- Links the hub of a toy paddle wheel to its rim, three to a wheel; children also use it as a link in other models.
- Lies flat on the outboard faces of hub and rim, which are level.
- Two pegs hold it: one at 11 mm from the wheel's axis, one at 42 mm on the same radius. Each has a 4.2 mm head and a shank of 3.05 mm, with 5.0 mm between head and hub or rim.
- Other models use 3.2 mm peg holes.
- Neighbouring spokes stand at 90°, so each has a quarter of the wheel, out to 46 mm radius.
- The wheel's drive torque is 14 mN m at most; handling by children is the harder duty.
- Fresh water and sun.
- 600,000 a year.

Drive loads are tiny, so handling, weight and moulding shape this link. The pegs set two sizes: holes 31 mm apart and a thickness of 5 mm.

A solid 5 mm bar would cool slowly and sink. The spoke is instead dished by 1.8 mm from both faces, which leaves a 1.4 mm web inside a 1.2 mm rim, with full-depth bosses round the holes. Two D-shaped lobes of 10.4 mm radius, turned half a turn from each other, give it an S shape that stays inside its quarter of the wheel. A window runs along each straight bar.

The 3.2 mm holes are free on the pegs' thinner shanks, so the heads hold the spoke without wedging it. Three further holes serve other models. The outer edges are rounded by 0.4 mm for small hands.

ABS is stiff enough and moulds true. The mould parts through the middle of the web and needs no slides.

The model, in CadQuery:

```python
"""Spoke. The origin is midway between its two pegs, 26.5 mm from the wheel's axis; x runs along the wheel's radius, and one flat face lies on z = 0."""

import cadquery as cq

HOLE = 3.2
BOSS = 5.2
WHEEL_T = 5
RECESS = 1.8
HUB_HOLES_R = 11
RING_HOLES_R = 42
SPOKE_L, SPOKE_LOBE_R, SPOKE_LOBE_X, SPOKE_BAR = RING_HOLES_R - HUB_HOLES_R, 10.4, 8, 2.8
SPOKE_SPARE_HOLE, SPOKE_RIM = (SPOKE_L / 2 - 1.3, -4.5), 1.2
EDGE_BLEND = 0.4


def half_turn(body):
    return body.rotate((0, 0, 0), (0, 0, 1), 180)


def spoke_lobes(inset, height):
    """The two D-shaped lobes."""
    lobe_r, corner_r = SPOKE_LOBE_R - inset, SPOKE_BAR - inset
    flat = lobe_r - corner_r  # half the length of the straight bar
    lobe = (
        cq.Workplane("XY")
        .moveTo(-SPOKE_LOBE_X - flat, -corner_r)
        .lineTo(-SPOKE_LOBE_X + flat, -corner_r)
        .tangentArcPoint((corner_r, corner_r))
        .tangentArcPoint((-2 * lobe_r, 0))
        .tangentArcPoint((corner_r, -corner_r))
        .close()
        .extrude(height)
    )
    return lobe.union(half_turn(lobe))


holes = [(0, 0), *[(side * x, side * y) for side in (1, -1) for x, y in ((SPOKE_L / 2, 0), SPOKE_SPARE_HOLE)]]
spoke = spoke_lobes(0, WHEEL_T).edges("<Z or >Z").fillet(EDGE_BLEND)

dishes = spoke_lobes(SPOKE_RIM, RECESS)
for x, y in holes:
    dishes = dishes.cut(cq.Workplane("XY", origin=(x, y, 0)).circle(BOSS / 2 + 0.2).extrude(RECESS))
dishes = dishes.solids().filter(lambda dish: dish.Volume() > 5 * RECESS)  # without the slivers beside the bosses
for z in (0, WHEEL_T - RECESS):
    spoke = spoke.cut(dishes.translate((0, 0, z)))

# a window along each straight bar
window = (
    cq.Workplane("XY", origin=(-SPOKE_LOBE_X, -4, 0))
    .circle(5.6)
    .extrude(WHEEL_T)
    .intersect(
        cq.Workplane("XY", origin=(-SPOKE_LOBE_X, SPOKE_RIM - SPOKE_BAR + 2, 0)).rect(9, 4).extrude(WHEEL_T)
    )
)
spoke = spoke.cut(window).cut(half_turn(window))

result = (
    spoke.copyWorkplane(cq.Workplane("XY", origin=(0, 0, WHEEL_T)))
    .pushPoints(holes)
    .cskHole(HOLE, HOLE + 0.4, 90)
)
```
